Through this window in the lid of a blood centrifuge, staff see whether the rotor still turns. Heights count from the liner's seat, a broken ring of 35 to 40 mm diameter that carries the window from below; the lid's skin presses down on it with a collar of 38.6 bore and 43 outside at 2 mm, and its outer face lies at about 9 mm round a 38.4 mm hole, while air for the rotor passes through four gaps just under the seat and mustn't be blocked. It bears no working load, but meets spray from broken tubes, neutral cleaner and 70% ethanol at 5 to 35 °C, and 3,000 are needed a year.

A clear, tough window that is trapped between two mouldings needs no screws or glue, so I shape it as a shallow cap with a flange and injection mould it in polycarbonate.

The flange is 44 across and 2 thick. It fills the space between seat and collar and reaches across both. The cap above it is 38 across at its foot and tapers to 37.6, so it passes the 38.4 hole with play and leaves the mould. At 11 high it stands about 2 mm proud of the skin, with a 2.5 radius round its edge for the wiping cloth.

The cap is hollow: top and side are both 2 mm, because a solid plug 11 thick would sink and blur the view. About 32 mm stays flat to look through. Nothing hangs below the flange, so the air gaps stay open. The gate sits on the flange, where the skin hides its mark. Ethanol on clamped polycarbonate can craze it, so that is to be tested.

The part in FreeCAD (millimetres):

```python
"""Sight glass."""

import math

import FreeCAD as App
import Part
from FreeCAD import Vector

GLASS_R = 19


def outline(points):
    """A face through corners (x, z), or (x, z, radius) where one is rounded."""
    corners = [Vector(p[0], 0, p[1]) for p in points]
    bends = []
    for i, p in enumerate(points):
        corner = corners[i]
        if len(p) == 2:
            bends.append([corner])
            continue
        r = p[2]
        to_prev = (corners[i - 1] - corner).normalize()
        to_next = (corners[(i + 1) % len(corners)] - corner).normalize()
        half = to_prev.getAngle(to_next) / 2
        inward = (to_prev + to_next).normalize()
        setback = r / math.tan(half)
        start = corner + to_prev * setback
        middle = corner + inward * (r / math.sin(half) - r)
        end = corner + to_next * setback
        bends.append([start, middle, end])
    edges = []
    for i, bend in enumerate(bends):
        edges.append(Part.LineSegment(bends[i - 1][-1], bend[0]).toShape())
        if len(bend) == 3:
            edges.append(Part.Arc(*bend).toShape())
    return Part.Face(Part.Wire(edges))


def turned(points):
    return outline(points).revolve(Vector(0, 0, 0), Vector(0, 0, 1), 360)


result = turned([(0, 9), (GLASS_R - 2.2, 9, 1), (GLASS_R - 2, 0), (GLASS_R + 3, 0), (GLASS_R + 3, 2), (GLASS_R, 2), (GLASS_R - 0.2, 11, 2.5), (0, 11)])
Part.show(result)
```
